- Keeps a camera's panning head in its base when hung from a ceiling, stops the pan, and winds up its cable.
- Datum: pan axis and the lower end of the turntable's journal, z = 0.
- Turntable: journal 25.75 mm across; 4.4 mm posts at radius 7.5, at −90°, 10° and 110°; slot 2.25 mm wide through the journal wall at −90°; 8 mm drive hub on the axis.
- Base: sleeve of 15.5 radius ending at z 0.3; ceiling at 2.1 outside it; stop rib at 90°, 5.5° wide, radii 15.5 to 20.5, tip at 0.5.
- Fixed floor at z −6.4.
- Cable: 2.6 mm, bend radius at least 8, lying at radius 12 and z −5.1, rising at (−8, 4). Its plugs are already on.
- 350° of travel; 1.5 N·m at the stop; 1.1 N of hanging weight.
- Indoor use, 100,000 a year.

When the camera hangs, this part slides on the base's sleeve, so it is moulded in acetal. It is a 1.6 mm plate, 41.6 mm across, that reaches under the sleeve with 0.3 mm of end play.

The stop lug is 4.5° wide, which with the 5.5° rib leaves 350°. It stands 1.6 mm high and overlaps the rib by 1.1 mm. 1.5 N·m at 18.35 mm is 82 N, or about 34 MPa in bending at the lug's root.

Below hangs a drum of 10.7 mm outer radius, so the cable's centre lies at 12. One end curls inward to lead the cable to its riser at an 8 mm bend. The drum ends 0.4 mm above the floor, too little for the cable to slip under.

A 2.2 mm slit from the rim lets the cable be pressed in sideways, since its plugs would not pass a hole.

A 2 mm key and three screws carry the torque to the journal. The key is small, and that joint needs a test.

CAD program (FreeCAD, mm):

```python
"""Pan retainer, with its upper face on the brief's z = 0. DECK_Z, SLEEVE_Z, RETAINER_Z and TRAY_TOP are heights above the table, where that face lies at 42.4."""

import math
import FreeCAD as App
import Part
from FreeCAD import Vector

PAN_TRAVEL = 350
WALL, PLATE, RIB = 1.8, 1.6, 1.1
DRAFT = 0.75  # of the drum, in degrees
RUN = 0.25  # added to the drive hub's radius for its hole; the hub turns with this part
CLEAR_D = 2.2
SPIGOT_H = 1.2
HARNESS_D = 2.6
BEND_R = 8
SLIT_W = 2.2
DECK_Z = 46.3
SLEEVE_Z = 42.7
SLEEVE_R = 15.5
JOURNAL_D = 26
KEY_W = 2
RETAINER_Z = SLEEVE_Z - 0.3  # its upper face
RETAINER_R, RETAINER_SCREW_R, RETAINER_SCREW_ANGLES = 20.8, 7.5, (-90, 10, 110)
STOP_R, STOP_GAP, STOP_FLANK = 20.5, 0.5, 10
STOP_ROOM = DECK_Z - WALL - RETAINER_Z
RIB_ANGLE = 5.5  # the shell's stop and the retainer's share what the travel leaves of a turn
LUG_ANGLE = 360 - PAN_TRAVEL - RIB_ANGLE
PAN_HUB_D = 8
TRAY_TOP = 36  # a floor over the motor, too near the retainer for the harness to cross itself
LOOP_IN = 12
RISER = (-BEND_R, 2 * BEND_R - LOOP_IN)  # the harness's way through the turntable, two quarter bends from the drum
DRUM_END, DRUM_GAP = 140, 0.4


def polar(r, angle):
    return r * math.cos(math.radians(angle)), r * math.sin(math.radians(angle))


RETAINER_SCREWS = [polar(RETAINER_SCREW_R, a) for a in RETAINER_SCREW_ANGLES]


def tooth(inner, middle, angle, sense):
    """A pan stop, rooted on z = 0 and pointing up or down: low and long, and that many degrees wide at half its overlap."""
    half = math.radians(angle / 2)
    slope = math.tan(math.radians(STOP_FLANK))
    height = STOP_ROOM - STOP_GAP

    def outline(grow, z):
        x0 = inner * math.cos(half) - grow
        x1 = STOP_R * math.cos(half) + grow
        y0, y1 = [x * math.tan(half) + grow / math.cos(half) for x in (x0, x1)]
        return Part.makePolygon([
            Vector(x0, -y0, z), Vector(x1, -y1, z), Vector(x1, y1, z), Vector(x0, y0, z), Vector(x0, -y0, z),
        ])

    root = outline(STOP_ROOM / 2 * slope, 0)
    tip = outline((STOP_ROOM / 2 - height) * slope, sense * height)
    stop = Part.makeLoft([root, tip], True, True)
    return stop.rotated(Vector(0, 0, 0), Vector(0, 0, 1), middle)


drum = LOOP_IN - (HARNESS_D + RIB) / 2


def drum_outline(w, z):
    """The drum's section at height z, w to each side of its middle line."""
    curl_y = BEND_R - LOOP_IN
    curl = drum + curl_y

    def at(y, r, angle):
        px, py = polar(r, angle)
        return Vector(px, y + py, z)

    def arc(a, b, c):
        return Part.Arc(a, b, c).toShape()

    turn = (DRUM_END - 90) / 2
    end = at(0, drum, DRUM_END) + Vector(*polar(w, DRUM_END + 90), 0)
    start = Vector(-curl, curl_y + w, z)
    return Part.Wire([
        arc(at(curl_y, curl + w, 180), at(curl_y, curl + w, 225), at(curl_y, curl + w, 270)),
        arc(at(0, drum + w, -90), at(0, drum + w, turn), at(0, drum + w, DRUM_END)),
        arc(at(0, drum + w, DRUM_END), end, at(0, drum - w, DRUM_END)),
        arc(at(0, drum - w, DRUM_END), at(0, drum - w, turn), at(0, drum - w, -90)),
        arc(at(curl_y, curl - w, 270), at(curl_y, curl - w, 225), at(curl_y, curl - w, 180)),
        arc(at(curl_y, curl - w, 180), start, at(curl_y, curl + w, 180)),
    ])


base = Vector(0, 0, -PLATE)
retainer = Part.makeCylinder(RETAINER_R, PLATE, base)
retainer = retainer.cut(Part.makeCylinder(PAN_HUB_D / 2 + RUN, PLATE, base))
for x, y in RETAINER_SCREWS:
    retainer = retainer.cut(Part.makeCylinder(CLEAR_D / 2, PLATE, Vector(x, y, -PLATE)))

x, y = RISER
r = (HARNESS_D + 0.6) / 2
right_low, right_high = Vector(x + r, y - 3, -PLATE), Vector(x + r, y, -PLATE)
left_low, left_high = Vector(x - r, y - 3, -PLATE), Vector(x - r, y, -PLATE)
slot = Part.Wire([
    Part.LineSegment(right_low, right_high).toShape(),
    Part.Arc(right_high, Vector(x, y + r, -PLATE), left_high).toShape(),
    Part.LineSegment(left_high, left_low).toShape(),
    Part.Arc(left_low, Vector(x, y - 3 - r, -PLATE), right_low).toShape(),
])
retainer = retainer.cut(Part.Face(slot).extrude(Vector(0, 0, PLATE)))
# the harness is laid in from the rim
retainer = retainer.cut(Part.makeBox(RETAINER_R, SLIT_W, PLATE, Vector(x - RETAINER_R, y - SLIT_W / 2, -PLATE)))

# the drum, whose end curls in to lead the harness to its riser
drum_bottom = TRAY_TOP + DRUM_GAP - RETAINER_Z
drum_h = -PLATE - drum_bottom
drum_wall = Part.makeLoft([
    drum_outline(RIB / 2, -PLATE),
    drum_outline(RIB / 2 - drum_h * math.tan(math.radians(DRAFT)), drum_bottom),
], True, True)

lug = tooth(SLEEVE_R + STOP_GAP + 0.2, -90, LUG_ANGLE, 1)
key = Part.makeBox(KEY_W, PLATE, SPIGOT_H, Vector(-KEY_W / 2, RIB - JOURNAL_D / 2 - PLATE / 2, 0))

result = retainer.multiFuse([drum_wall, lug, key]).removeSplitter()
Part.show(result)
```
